- Holds a hydraulic pump set upright on the steel deck of a roll former; 40 a year.
- Datum: the motor's axis, which is level and 205 mm above the deck.
- The pump's bell housing has a flange of 300 mm diameter, 14 mm thick, which seats on this part's motor side. The bell's body, 215 mm in diameter at the flange, passes through toward the pump. A recess in the bell centres the motor.
- Four M12 bolts at 45 degrees on a 265 mm circle clamp motor, bell and this part together.
- Two upright 12 mm gussets brace the pump side, centred 128 mm to either side of the axis.
- The motor weighs 39 kg, with its centre about 200 mm behind the seat. It runs at 1,450 rpm, or 24 Hz. The set's first natural frequency should lie above 48 Hz.
- Indoors, dusty, 5 to 40 °C.

A motor hung by its flange needs a stiff upright more than a strong one. Its weight gives 39 x 9.81 x 0.2 = 77 N m. Even if the two 31 mm strips beside the bore took all of that alone, 15 mm plate would see only 33 MPa. Vibration is therefore the real demand, and the gussets answer most of it. The natural frequency remains to be tested.

The plate is S235, cut by laser and welded to the deck. It is 284 mm wide, which leaves 8 mm outside each gusset for a seam, and it rises 142 mm above the axis, well past the upper bolts.

The bore is 222 mm, 3.5 mm clear of the bell all round. It needs no fit, because the bell already centres the motor. For the same reason the four drilled holes are 14.5 mm for M12: the play takes up what welding moves.

CAD program (CadQuery, mm):

```python
"""Pump bracket. It stands round the bell, and the motor's bolts draw the bell's flange against it; z is the motor's axis, +x down."""

import math
import cadquery as cq

RAIL_H = 55
DECK_T = 20
DECK_TOP = RAIL_H + DECK_T
PUMP_Z = 280
BRACKET_T = 15
BRACKET_FOOT = 284
BRACKET_HOLE = 14.5
BRACKET_BORE = 222
PUMP_CIRCLE = 265
PUMP_FLANGE_BOLTS = [(x * PUMP_CIRCLE / math.sqrt(8), y * PUMP_CIRCLE / math.sqrt(8)) for x in (1, -1) for y in (1, -1)]

height = PUMP_Z - DECK_TOP
bracket = (
    cq.Workplane("XY")
    .center((height - BRACKET_FOOT / 2) / 2, 0)
    .rect(height + BRACKET_FOOT / 2, BRACKET_FOOT)
    .extrude(BRACKET_T)
    .edges("|Z and <X")
    .fillet(8)
)
bores = (
    cq.Workplane("XY")
    .circle(BRACKET_BORE / 2)
    .pushPoints(PUMP_FLANGE_BOLTS)
    .circle(BRACKET_HOLE / 2)
    .extrude(BRACKET_T)
)

result = bracket.cut(bores)
```
